We need the leg that stands halfway along each side of a router's welded steel base. It keeps the long top rail from sagging and ties in the middle cross pieces. The heavy bed rests on other legs, so count on no more than 500 N here.

Measure up from the top of the foot plate. The top rail, an 80 mm square tube, has its underside at 465 mm. Side ties, 60 mm high and 40 mm wide, meet the front and rear faces, centred at 100 mm and flush with the leg's outer face. On the inner face a tie 40 mm high and 60 mm wide is centred at 328 mm, and an 80 mm square cross member is centred at 455 mm, so it overlaps the rail too. Both lie midway across that face. All joints are welded, and both ends get closed off. The finished frame is heated for stress relief and then painted. 300 a year.

Load hardly matters: 500 N on 1440 mm² of steel is 0.35 N/mm². The joints decide the section. An 80 x 80 x 5 mm S235 tube matches the top rail's width, so their faces lie flush. Along those flush faces the weld has a groove to fill: the rail's corners have a 10 mm radius, which leaves a gap of 1.3 mm at the inside of the leg's wall and 10 mm at its outside. The same groove forms where the cross member and the side ties' outer walls meet the leg's own round corners. The other welds run on flat walls. Every tie and cross member also lands within the width of the leg.

The leg is sawn square to 465 mm, the height between foot plate and rail. It needs no end preparation beyond that.

Foot and rail close the tube's ends, and air trapped inside would build up pressure in the furnace. One 5.5 mm hole through the inner wall, 160 mm up, lets it out. There it faces into the base, and it lies below the 40 mm tie, so no weld covers it.

CAD program (build123d, mm):

```python
"""Middle leg."""

from types import SimpleNamespace as Sizes
from build123d import *

RIGHT = Vector(1, 0, 0)


def spots(*axes):
    """Every point of a grid; each of x, y and z is one value or several."""
    xs, ys, zs = (a if isinstance(a, tuple) else (a,) for a in axes)
    return [Vector(x, y, z) for x in xs for y in ys for z in zs]


LEG_TUBE = Sizes(w=80, h=80, wall=5)
LEG = LEG_TUBE.w
FOOT_T = 10
BASE_TOP = 555
VENT_D = 5.5


def facing(spot, way, across=None):
    """A place at a spot, with its z along a way."""
    return Location(Plane(origin=spot, x_dir=across, z_dir=way))


def turned(*profile):
    """A solid of revolution about z through (diameter, z) corners."""
    corners = [(d / 2, z) for d, z in profile]
    ends = [(0, z) for r, z in (corners[-1], corners[0]) if r]
    with BuildPart() as solid:
        with BuildSketch(Plane.XZ):
            Polygon(*corners, *ends, align=None)
        revolve(axis=Axis.Z)
    return solid.part


def bore(places, into, *profile):
    """Round holes through (diameter, depth) corners."""
    cutter = turned(*profile)
    with Locations(*[facing(place, into) for place in places]):
        add(cutter, mode=Mode.SUBTRACT)


def holes(places, into, d, depth):
    bore(places, into, (d, 0), (d, depth))


def tube_section(w, h, wall):
    with BuildSketch() as section:
        RectangleRounded(w, h, 2 * wall)
        RectangleRounded(w - 2 * wall, h - 2 * wall, wall, mode=Mode.SUBTRACT)
    return section.sketch


def prism(plane, sketch, start, end, mode=Mode.ADD):
    """A sketch on a plane, extruded between two distances along its normal."""
    extrude(plane.offset(start) * sketch, amount=end - start, dir=plane.z_dir, mode=mode)


with BuildPart() as leg:
    prism(Plane.XY, tube_section(LEG, LEG, LEG_TUBE.wall), 0, BASE_TOP - LEG - FOOT_T)
    holes(spots(-LEG / 2, 0, 2 * LEG), RIGHT, VENT_D, LEG_TUBE.wall)

result = leg.part
```
